- Joins the two side plates of a truck's fork carriage, and passes the lift chains' pull into them.
- Datum: truck's centre line, heights from the forks' top face.
- Side plates: inner faces 354 apart, welded on.
- Chains: two, 58.5 each side of the centre and 21 behind this piece's rear face, anchored by welded lugs at height 130. Together they carry 1,885 kg.
- Tilt cylinders pass through: 58 across, axes at ±147.5, height 195, with ports and hoses on top.
- Valve on the front: two M8 screws at ±45, height 250. Its two hose elbows pass to the rear at 84 on the near side, heights 219 and 249, and the plug of its cable loom at 84 on the far side, height 219.
- A screw further forward, at the centre and height 155, must be reached from behind with a key.
- 300 a year; indoors, painted.

Everything here either joins the plate or has to pass through it, so it is one flat piece of 20 mm S355, laser-cut, 354 wide and 330 high, from 90 to 420.

The tilt cylinders lie against the side plates. Their windows therefore open into the plate's edges, 62 deep and 110 high, with the spare height above for ports and hoses. That leaves 220 mm of weld on each side.

Each chain pulls 9.2 kN at 58.5 from the centre. At the window's inner edge, 62 from the side plate, the bending is 0.57 kN m. If the 62 mm strip under the window carried all of it, the stress would be about 45 MPa. The chain also pulls 31 behind the middle of the plate's thickness, which twists the strip with 0.29 kN m and adds 43 MPa of shear. Together that is an equivalent stress of about 90 MPa, against a yield of 345 MPa; the part above helps.

Two upright slots, 30 x 60, pass the hose elbows and the loom's plug. A 26 mm hole admits the key. The valve's screws thread into the plate. Edges are broken by 0.3 mm, since hoses run past them.

The part in build123d (millimetres):

```python
"""Carriage web, drawn lying flat: x runs from the truck's centre line to the far side, y is the height from the forks' top face, and z runs forward from the rear face."""

from functools import cache
from build123d import *

EDGE_BREAK = 0.3  # on cut edges that a hand or a hose meets
RAIL_W = 52
STAGE_GAP = 4
THICK = 25
MAST_Y = 370
MIDDLE_Y, INNER_Y, ROLLER_PLATE_Y = (MAST_Y - k * (RAIL_W + STAGE_GAP) for k in (1, 2, 3))
WEB_T = 20
WEB_Z = (90, 420)
ROLLER_PLATE_IN = ROLLER_PLATE_Y - THICK
TILT_Z = 195
TILT_WINDOW_Y = 165
KEEPER_Z = 155
DIVERTER_Z = 233
DIVERTER_BOLTS = (45, 17)
HOSE_SLOT_Y = 84
HOSE_SLOT_W = 30
DIVERTER_PORTS = (249, 219)
SIDES = (-1, 1)  # near, far
CUT = Mode.SUBTRACT


def outline(*corners):
    """A polygon; a corner (x, y, r) is rounded with r."""
    with BuildSketch() as shape:
        Polygon(*[c[:2] for c in corners], align=None)
        for c in corners:
            if len(c) > 2:
                fillet(shape.vertices().sort_by_distance((c[0], c[1], 0))[0], c[2])
    return shape.sketch


def panel(x0, x1, y0, y1, r=0):
    return outline(*[(x, y, r) if r else (x, y) for x, y in ((x0, y0), (x1, y0), (x1, y1), (x0, y1))])


def holes(d, *centres):
    with Locations(*centres):
        Circle(d / 2, mode=CUT)


def edges_broken(blank, t, spared=None):
    """A piece of sheet t thick, chamfered on both faces along its outline and its openings, but for round holes and curves of the spared kind."""
    with BuildPart() as piece:
        add(blank)
        normals = {}
        for face in piece.faces():
            for edge in face.edges():
                normals.setdefault(edge, []).append(face.normal_at(edge @ 0.5))
        square = [edge for edge, ways in normals.items() if ways[0].dot(ways[-1]) < 0.5 and edge.geom_type != spared]
        chamfer([edge for edge in square if not edge.is_closed and abs(edge.length - t) > 0.05], EDGE_BREAK)
    return piece.part


def carriage_web_blank():
    with BuildPart() as web:
        with BuildSketch():
            add(panel(-ROLLER_PLATE_IN, ROLLER_PLATE_IN, *WEB_Z))
            with Locations(*[(s * TILT_WINDOW_Y, TILT_Z + 12) for s in SIDES]):  # the tilt cylinders pass here
                RectangleRounded(100, 110, 8, mode=CUT)
            with Locations(*[(s * HOSE_SLOT_Y, sum(DIVERTER_PORTS) / 2) for s in SIDES]):  # the hoses' elbows and the loom's plug
                SlotCenterToCenter(DIVERTER_PORTS[0] - DIVERTER_PORTS[1], HOSE_SLOT_W, rotation=90, mode=CUT)
            holes(26, (0, KEEPER_Z))  # for the keeper's screw and its key
            holes(8, *[(s * DIVERTER_BOLTS[0], DIVERTER_Z + DIVERTER_BOLTS[1]) for s in SIDES])
        extrude(amount=WEB_T)
    return web.part


@cache
def make_carriage_web():
    return edges_broken(carriage_web_blank(), WEB_T)


result = make_carriage_web()
```
